In each rotor pod of a small drone, a motor lying at right angles to the rotor shaft drives it at 5.33 to 1, and this is the driven gear, 800,000 a year. The brass pinion has 9 teeth of module 0.3, 20° pressure angle, +0.3 profile shift and 1.74 mm tip radius, and lies 6.2 to 8.7 mm from the rotor axis. Measured down from the motor's axis, a bush flange 4 mm across ends at 1.05 mm and a 2.4 mm collar on the knurled 1.5 mm rotor shaft begins at 4.0 mm; the pod's inside radius is 8.6 mm. The gear runs greased at up to 8,100 rpm with 4.4 mN·m, takes 20 mN·m for 50 ms when a blade jams, and passes the rotor's 0.46 N of lift to the bush.

A ratio of 5.33 on nine teeth gives 48 teeth. Acetal runs well on brass and bronze, and moulding forms the face teeth in a straight draw.

The teeth lie only between 7.0 and 7.9 mm radius. Inside 6.8 mm the flanks would have to meet the pinion below its base circle. At 7.9 mm the tips are already down to about 0.07 mm wide. They engage the pinion by 0.6 mm, with 0.1 mm of backlash. A jam puts 20 / 7.45 = 2.7 N on the teeth, roughly 40 MPa if one tooth takes it all at its tip.

The web is 0.9 mm thick and 16 mm across, with six 2.4 mm holes. The hub is 3.8 mm in diameter and 2.9 mm long. It seats on the collar and stops 0.05 mm short of the bush, which then takes the lift. Its 1.45 mm bore presses on to the shaft's knurl.

The part in CadQuery (millimetres):

```python
"""Crown gear. The rotor axis is z, pointing up, and the motor's axis crosses it at z = 5.6."""

import math
import cadquery as cq

MOTOR_Z = 5.6
MODULE, PINION_TEETH, CROWN_TEETH, SHIFT, BACKLASH, PRESSURE = 0.3, 9, 48, 0.3, 0.1, 20
RATIO = CROWN_TEETH / PINION_TEETH
CROWN_FACE, CROWN_TIP, CROWN_ROOT = (7, 7.9), 1.14, 1.88  # tip and root are depths under the motor's axis: the teeth engage two modules
BUSH_FLANGE_H = 0.5
TUBE = (5.05, 9.7)  # the faces that the two bushes' flanges bear on
GEAR_PLAY = 0.05  # between the gear's hub and the bush's flange, until the lift takes it up
CROWN_WEB, CROWN_HUB = 0.9, (1.6, TUBE[0] - BUSH_FLANGE_H - GEAR_PLAY)
SHAFT_D = 1.5
PRESS = 0.05


def tan(degrees):
    return math.tan(math.radians(degrees))


PITCH_R = MODULE * PINION_TEETH / 2
BASE_R = PITCH_R * math.cos(math.radians(PRESSURE))


def pinion_half_angle(r):
    """Half of a pinion tooth's angle at the radius r, in radians."""
    involute = lambda a: math.tan(a) - a
    thickness = MODULE * (math.pi / 2 + 2 * SHIFT * tan(PRESSURE))
    return thickness / 2 / PITCH_R + involute(math.radians(PRESSURE)) - involute(math.acos(min(BASE_R / r, 1)))


def crown_tooth(r):
    """A crown tooth's section at the radius r, as points (y, z): the rack that rolls on the pinion there."""
    rolling = r / RATIO
    slope = math.tan(math.acos(BASE_R / rolling))
    middle = math.pi * r / CROWN_TEETH - rolling * pinion_half_angle(rolling) - BACKLASH / 2
    tip, root = ((middle + (depth - rolling) * slope, MOTOR_Z - depth) for depth in (CROWN_TIP, CROWN_ROOT + 0.02))
    return [(-root[0], root[1]), root, tip, (-tip[0], tip[1])]


top = MOTOR_Z - CROWN_ROOT
tooth = (
    cq.Workplane("YZ", origin=(CROWN_FACE[0], 0, 0))
    .polyline(crown_tooth(CROWN_FACE[0]))
    .close()
    .workplane(offset=CROWN_FACE[1] - CROWN_FACE[0])
    .polyline(crown_tooth(CROWN_FACE[1]))
    .close()
    .loft(ruled=True)
)
teeth = (
    cq.Workplane("XY")
    .polarArray(0, 180 / CROWN_TEETH, 360, CROWN_TEETH)
    .eachpoint(lambda loc: tooth.val().moved(loc))
)
hub = cq.Workplane("XY", origin=(0, 0, CROWN_HUB[0])).circle(3.8 / 2).extrude(CROWN_HUB[1] - CROWN_HUB[0])

gear = (
    cq.Workplane("XY", origin=(0, 0, top - CROWN_WEB))
    .circle(CROWN_FACE[1] + 0.1)
    .polarArray(4.4, 0, 360, 6)
    .circle(1.2)
    .extrude(CROWN_WEB)
    .union(hub)
    .union(teeth)
    .faces(">Z")
    .workplane(origin=(0, 0, CROWN_HUB[1]))
    .hole(SHAFT_D - PRESS)
)

result = gear
```
